- Needed: 6,000 a year, for the first gear stage of a classroom robot car.
- It sits on a 2 mm steel motor shaft with a knurled end and must not slip at the motor's stall torque, 2 mN m. Speed: about 8,000 rpm.
- Datum: the shaft's end. The motor's nose begins 7.9 mm behind it.
- It drives a crown gear with 32 face teeth, module 0.5, for a ratio of 3.2 to 1. The crown's axis crosses the shaft's line at right angles, 2.5 mm beyond the datum; its teeth lie 7.8 to 8.8 mm from that axis.
- The crown's tooth tips are 2.25 mm from the shaft's axis, and their roots 3.25 mm.
- A fixed sleeve of 4 mm diameter stands on the crown's axis, so nothing may reach far beyond the datum.
- A little grease, dry rooms.

A ratio of 3.2 against 32 teeth fixes 10 teeth. So few teeth would be thin at the root, so I shift the profile out by 0.3 module and shorten the tips. The tips then reach 3.08 mm from the axis, 0.17 mm short of the crown's roots.

There is no flat to drive it, so the press fit and the shaft's knurl carry the torque. The bore is 1.94 mm, 0.06 under the shaft. I choose nylon because it bears that lasting stretch better than acetal, and 1.05 mm of wall remains under the tooth roots.

The teeth are 4.5 mm long, which covers the crown's 1 mm band with room for error. The press needs more length, so a plain 3.8 mm hub continues to the shaft's end and makes 7.3 mm in all. Flush with the end, it clears the sleeve by 0.5 mm, and the other end stays 0.6 mm off the motor's nose.

The mould parts where teeth and hub meet. A lead-in starts the bore on the shaft.

CAD program (build123d, mm):

```python
"""Motor pinion. Z = 0 is the toothed end, next to the motor; the shaft's end, the brief's datum, is at Z = 7.3."""

import math
from build123d import *

ON_BASE = (Align.CENTER, Align.CENTER, Align.MIN)
LEAD_IN = 0.3
PRESS = 0.06  # interference of a nylon gear on its steel shaft
SHAFT_D, SHAFT_LENGTH, MOTOR_X = 2.0, 9.5, -9.5
MODULE, PRESSURE_ANGLE, SHIFT, BACKLASH = 0.5, 20.0, 0.3, 0.1
PINION_TEETH = 10
PINION_LENGTH, PINION_X, PINION_HUB_D = 4.5, -7.3, 3.8  # the press stops with the hub flush with the shaft's end


def polar(radius, angle):
    return (radius * math.cos(angle), radius * math.sin(angle))


def gear_outline(teeth, pinion):
    """Involute teeth with one tooth on +X. Pinions are shifted out and have short tips; wheels are shifted in."""
    shift, alpha = (SHIFT if pinion else -SHIFT), math.radians(PRESSURE_ANGLE)
    pitch = MODULE * teeth / 2
    base, root = pitch * math.cos(alpha), pitch + MODULE * (shift - 1.25)
    tip = pitch + MODULE * (shift + (0.85 if pinion else 1))
    thickness = MODULE * (math.pi / 2 + 2 * shift * math.tan(alpha)) - BACKLASH / 2
    involute = lambda angle: math.tan(angle) - angle
    half = lambda r: thickness / (2 * pitch) + involute(alpha) - involute(math.acos(min(base / r, 1)))
    foot = base if base > root + 0.1 else root
    flank = (foot, (3 * foot + 2 * tip) / 5, tip)
    step = 2 * math.pi / teeth
    with BuildSketch() as outline:
        with BuildLine():
            for a in (k * step for k in range(teeth)):
                for way in (-1, 1):
                    ThreePointArc(*[polar(r, a + way * half(r)) for r in flank])
                    if foot > root:
                        Line(polar(root, a + way * half(foot)), polar(foot, a + way * half(foot)))
                ThreePointArc(polar(tip, a - half(tip)), polar(tip, a), polar(tip, a + half(tip)))
                ThreePointArc(polar(root, a + half(foot)), polar(root, a + step / 2), polar(root, a + step - half(foot)))
        make_face()
    return outline.sketch


def bore(diameter, start, end, lead=LEAD_IN):
    """A bore along Z with a lead-in at its lower end."""
    with BuildPart() as hole:
        with Locations((0, 0, start)):
            Cylinder(diameter / 2, end - start, align=ON_BASE)
            Cone(diameter / 2 + lead, diameter / 2, lead, align=ON_BASE)
    return hole.part


length = MOTOR_X + SHAFT_LENGTH - PINION_X
with BuildPart() as pinion:
    extrude(gear_outline(PINION_TEETH, True), PINION_LENGTH)
    Cylinder(PINION_HUB_D / 2, length, align=ON_BASE)
    add(bore(SHAFT_D - PRESS, 0, length), mode=Mode.SUBTRACT)

result = pinion.part
```
